This is the last gear of a hollow robot joint. It sits on the inner ring of a crossed-roller bearing and joins an output flange inside that ring.

Datum: the joint's axis, with z = 0 on the ring's face.

- Ring: 90 mm bore. Twelve M8 screws come through it on a 112 mm circle, the first at 15°, and end at z = 13.4 to 15.5.
- Flange: its end is at z = −13, with six 8 mm dowels on a 77 mm circle, the first at 0°, that stand out to z = −3. They alone carry the drive. The screws' pull must stay on the ring.
- Driving pinion: module 2.5, 17 teeth, z = 21 to 56, 151.25 mm away.
- A still 60 mm tube runs through the middle.
- Other gears reach in to R 86 between z = 3 and 21, and to R 137 between z = 40 and 54. The housing begins at z = 58.
- Peak torque 1,809 N m, in oil, with little backlash.
- 100 a year.

At 151.25 mm from a 17-tooth pinion, the wheel has 104 teeth and a 265 mm tip diameter. The peak puts 1,809 / 0.13 = 13.9 kN on the teeth, so it is 16MnCr5, hobbed 30 mm wide, case-hardened and flank-ground.

The gear that reaches in to R 86 shapes the rest. Beside it the hub is only 130 mm across, and the toothed rim starts at z = 24, 3 mm above that gear. An 11 mm web joins hub and rim. The recess behind the web takes out weight and leaves about 11 mm of steel under the teeth.

A spigot enters the ring's bore and stops 0.5 mm short of the flange, so the screws clamp the ring alone. The M8 threads are 18 mm deep. The dowel holes run on through the hub, so a carbide reamer can finish them through wheel and flange together after hardening. For that, and to keep the threads tough, the hub must be masked when the teeth are carburised. The two then stay a pair. The 64 mm bore clears the tube by 2 mm all round.

CAD program (CadQuery, mm):

```python
"""Output wheel. The ring's face, z = 0 in the brief, lies at z = 43 here."""

import math
import cadquery as cq

LEAD_IN = 0.5  # chamfer on bores, spigots and shaft ends
SLIP = -0.04
PITCH = {8: 1.25}
DRILL_POINT = 140


def polar(radius, angle):
    return radius * math.cos(math.radians(angle)), radius * math.sin(math.radians(angle))


def cutter(points):
    """What a feature takes away."""
    return cq.Workplane("XZ").polyline(points).close().revolve(360, (0, 0, 0), (0, 1, 0)).val()


PRESSURE_ANGLE = 20
BACKLASH = 0.01


def flank(module, teeth, shift=0, over=0.0, backlash=BACKLASH):
    """Root, then five points up an involute flank: (radius, half the tooth's angle)."""
    alpha, pitch = math.radians(PRESSURE_ANGLE), module * teeth / 2
    base, root, tip = pitch * math.cos(alpha), pitch - module * (1.25 - shift), pitch + module * (1 + shift + over)

    def involute(a):
        return math.tan(a) - a

    def half(r):
        thickness = module * (math.pi / 2 + 2 * shift * math.tan(alpha)) - backlash
        return math.degrees(thickness / (2 * pitch) + involute(alpha) - involute(math.acos(min(base / r, 1))))

    return [(r, half(r)) for r in (root + (tip - root) * k / 5 for k in range(6))]


def tooth_gaps(module, teeth, start, end):
    """The gaps between the teeth; a tooth stands on +X."""
    points, step = flank(module, teeth, over=0.05), 360 / teeth
    near, far = [polar(r, a) for r, a in points], [polar(r, step - a) for r, a in points]
    gap = (
        cq.Workplane("XY", origin=(0, 0, start))
        .moveTo(*near[0])
        .spline(near[1:], includeCurrent=True)
        .threePointArc(polar(points[-1][0] + 0.1, step / 2), far[-1])
        .spline(far[-2::-1], includeCurrent=True)
        .close()
        .extrude(end - start)
        .val()
    )
    return cq.Workplane("XY").newObject([gap.rotate((0, 0, 0), (0, 0, 1), k * step) for k in range(teeth)])


MODULE, TEETH = 2.5, 104
GEAR_START, GEAR_END = 67, 97
TIP_RADIUS = MODULE * (TEETH + 2) / 2
RING_BORE = 90
RING_END = 43
HUB_CIRCLE = 112
HARNESS_BORE = 64
HUB_JOINT = 30
HUB_GAP = 0.5

bottom = HUB_JOINT + HUB_GAP
web_top = GEAR_START + 11
spigot = (RING_BORE + SLIP) / 2
flange = 130 / 2
rim = 232 / 2
rim_fillet = 4
bore = HARNESS_BORE / 2

# the half section, up the outside and down the inside
wheel = (
    cq.Workplane("XZ")
    .moveTo(spigot - LEAD_IN, bottom)
    .lineTo(spigot, bottom + LEAD_IN)
    .lineTo(spigot, RING_END)
    .lineTo(flange - LEAD_IN, RING_END)
    .lineTo(flange, RING_END + LEAD_IN)
    .lineTo(flange, GEAR_START)
    .lineTo(TIP_RADIUS - LEAD_IN, GEAR_START)
    .lineTo(TIP_RADIUS, GEAR_START + LEAD_IN)
    .lineTo(TIP_RADIUS, GEAR_END - LEAD_IN)
    .lineTo(TIP_RADIUS - LEAD_IN, GEAR_END)
    .lineTo(rim + LEAD_IN, GEAR_END)
    .lineTo(rim, GEAR_END - LEAD_IN)
    .lineTo(rim, web_top + rim_fillet)
    .tangentArcPoint((rim - rim_fillet, web_top), relative=False)
    .lineTo(bore + LEAD_IN, web_top)
    .lineTo(bore, web_top - LEAD_IN)
    .lineTo(bore, bottom + LEAD_IN)
    .lineTo(bore + LEAD_IN, bottom)
    .close()
    .revolve(360, (0, 0, 0), (0, 1, 0))
)

point_slope = 1 / math.tan(math.radians(DRILL_POINT / 2))

# M8 hub screws, tapped 18 deep from the ring's face
core = round(8 - PITCH[8] + 0.001, 1) / 2
thread_end = RING_END + 18
core_end = thread_end + 2 * PITCH[8]
hub_screw = cutter([
    (0, RING_END), (4, RING_END), (4, thread_end), (core, thread_end),
    (core, core_end), (0, core_end + core * point_slope),
])
hub_screws = cq.Workplane("XY").polarArray(HUB_CIRCLE / 2, 15, 360, 12).eachpoint(lambda loc: hub_screw.moved(loc))

# drive dowels, reamed 8 from below and drilled 8.5 from the web
dowel_end = HUB_JOINT + 11
drive_dowel = cutter([
    (0, bottom), (4 + LEAD_IN, bottom), (4, bottom + LEAD_IN), (4, dowel_end - 0.25 * point_slope),
    (4.25, dowel_end), (4.25, web_top), (0, web_top),
])
drive_dowels = (
    cq.Workplane("XY")
    .polarArray((HARNESS_BORE + RING_BORE) / 4, 0, 360, 6)
    .eachpoint(lambda loc: drive_dowel.moved(loc))
)

result = (
    wheel.cut(hub_screws)
    .cut(drive_dowels)
    .cut(tooth_gaps(MODULE, TEETH, GEAR_START, GEAR_END), clean=False)
)
```
